A tall robot of up to 30 kg stands on two driven wheels near its back and a castor in front. If someone pulls it backward, two of these must catch it. Forty are needed a year.

Datum: the floor below the axle; distances run backward and up.
- The axle is 50 up; the wheels are 100 in diameter.
- It hangs under a 6 mm plate whose underside is 79 up and whose rear edge is 37 back. The plate has 5.5 mm holes 19 and 31 back, for M5 × 16 screws from above.
- A motor 36 in diameter lies on the axle, right in front of it.
- It must touch the floor before the robot rears by 20°, but stay clear at the foot of an 8° ramp.
- Load: 150 N at its tip.
- It slides on hospital floors without marking them.

The tip's place follows from the two angles. A round toe of 8 mm radius, 68 mm behind the axle and 14 mm off the floor, touches when the robot rears by about 12°. At 8° it still clears by 4.8 mm.

Acetal slides well, doesn't scratch floors and takes threads. A 12 mm sheet, cut by laser, gives the whole profile in one pass and leaves room for M5 in its top edge.

The arm slants back at 45° and passes the motor with 2.5 mm to spare. With 150 N on the toe, 44 mm behind the middle of the 26 mm deep root, bending there gives 150 × 44 ÷ (12 × 26² ÷ 6) = 4.9 MPa.

The same load pries the skid about the plate's edge and pulls the front screw with some 230 N. That screw has 10 mm of thread in the acetal; the tapped depth of 12 mm keeps it from bottoming.

The part in CadQuery (millimetres):

```python
"""Tail skid. x runs back along the robot from a point 130 in front of the axle, and y is the height over the floor. It reaches round behind the motor."""

import math
import cadquery as cq

REAR = 175
CHASSIS_Z = 79
CHASSIS_INSET = 8
SKID_T = 12
SKID_Y = 198
SKID_GAP = 14
SKID_R = 8
SKID_FRONT, SKID_SCREW_Y, SKID_TAP = 141, (149, 161), 12
WHEEL_D = 100
AXLE_Z = WHEEL_D / 2
MOTOR_D = 36


def away(point, distance, angle):
    return point[0] + distance * math.cos(math.radians(angle)), point[1] + distance * math.sin(math.radians(angle))


toe = (SKID_Y, SKID_GAP + SKID_R)
screws = [(SKID_T / 2, y) for y in SKID_SCREW_Y]

skid = (
    cq.Workplane("XY")
    .moveTo(SKID_FRONT, CHASSIS_Z)
    .lineTo(SKID_FRONT, AXLE_Z + MOTOR_D / 2)
    .lineTo(*away(toe, SKID_R, 225))
    .threePointArc(away(toe, SKID_R, 310), away(toe, SKID_R, 35))
    .lineTo(REAR - CHASSIS_INSET, CHASSIS_Z)
    .close()
    .extrude(SKID_T)
    .copyWorkplane(cq.Workplane("ZX", origin=(0, CHASSIS_Z, 0)))
    .pushPoints(screws)
    .hole(2 * 2.5, SKID_TAP)
    .pushPoints(screws)
    .hole(2 * 2.1, SKID_TAP + 2)
)

result = skid
```
